A sector on the shoulder shaft of a robot's lift arm turns with the upper link. I need the fixed piece that it runs against at both ends of travel.

Origin: the shaft's axis on the inner face of a 15 mm aluminium pedestal plate. x points at the drive below, z away from the plate.

- Sector: z 19.5 to 23, hub radius 17, outer radius 31, radial flanks. They must be met 15° either side of x.
- Sprocket beside it: z 6.9 to 14.1, tip radius 27.5.
- The chain's two runs, with their turnbuckle, stay 18.6 from the x axis on either side.
- The arm passes at z 24.
- The plate has 6.6 mm holes at x 39 and 61, and tight 6 mm dowels at x 50, y ±10.

The worst torque is 100 N m, motor and arm weight together. Sixty a year.

The piece must stand on the plate between the chain's runs, reach over the sprocket's teeth and put a nose in the sector's way. I mill it from C45 bar: outline, step and holes from the foot, then to a height of 23 mm, which leaves 1 mm to the arm.

The body is 32 mm wide, so 2.6 mm stays free to each chain run. Inside x 29 only the top 4 mm remains. This tongue passes over the teeth, and the body behind it clears their tips by 1.5 mm. It reaches in to radius 21, and its flanks lie at ±15°, so they meet the sector face to face.

At a mean radius of 26 mm, 100 N m presses with 3.8 kN on about 31 mm², or 122 MPa. That suits steel better than aluminium. Two M6 threads, 14 deep, hold the block. The dowels slide in with 0.02 mm of play and take the twist.

The model, in CadQuery:

```python
"""Stop block. Its nose reaches past the sprocket's teeth into the sector's way.
Here z = 0 lies on the shaft's axis 46 mm above the plate's inner face, so the foot is at z -46; x and y are the brief's."""

import math
import cadquery as cq

DOWEL_PLAY = 0.02  # a pair of dowels is tight in one piece and slides in the other
PED_X = (46, 61)
UPPER_X = (-55, -23)
PITCH = {6: 1}  # ISO metric coarse


def polar(r, angle):
    return r * math.cos(math.radians(angle)), r * math.sin(math.radians(angle))


STOP_BLOCK_SCREWS = [(39, 0), (61, 0)]
STOP_BLOCK_DOWELS = [(50, -10), (50, 10)]
SECTOR_X = (UPPER_X[1] - 3.5, UPPER_X[1])
STOP_NOSE = (21, 15)
STOP_BLOCK_X, STOP_BLOCK_STEP = (-PED_X[0], SECTOR_X[0] - 0.5, SECTOR_X[1]), 29

(foot, step, top), (r, angle) = STOP_BLOCK_X, STOP_NOSE
half = [(*polar(r, angle), 1), (*polar(35, angle), 6), (41, 16, 3), (70, 16, 3)]
corners = [*half, *[(x, -y, radius) for x, y, radius in half[::-1]]]
base = cq.Workplane("XY", origin=(0, 0, foot))

part = base.polyline([(x, y) for x, y, radius in corners]).close().extrude(top - foot)
for x, y, radius in corners:
    part = part.edges(cq.selectors.NearestToPointSelector((x, y, (foot + top) / 2))).fillet(radius)

part = part.cut(base.box(STOP_BLOCK_STEP, 40, step - foot, centered=(False, True, False)))

# Thread at its major diameter; a blind one is drilled three pitches deeper.
d, depth = 6, 14
part = part.cut(base.pushPoints(STOP_BLOCK_SCREWS).circle(d / 2).extrude(depth))
part = part.cut(base.pushPoints(STOP_BLOCK_SCREWS).circle((d - PITCH[d]) / 2).extrude(depth + 3 * PITCH[d]))

part = part.cut(base.pushPoints(STOP_BLOCK_DOWELS).circle((6 + DOWEL_PLAY) / 2).extrude(top - foot))

result = part
```
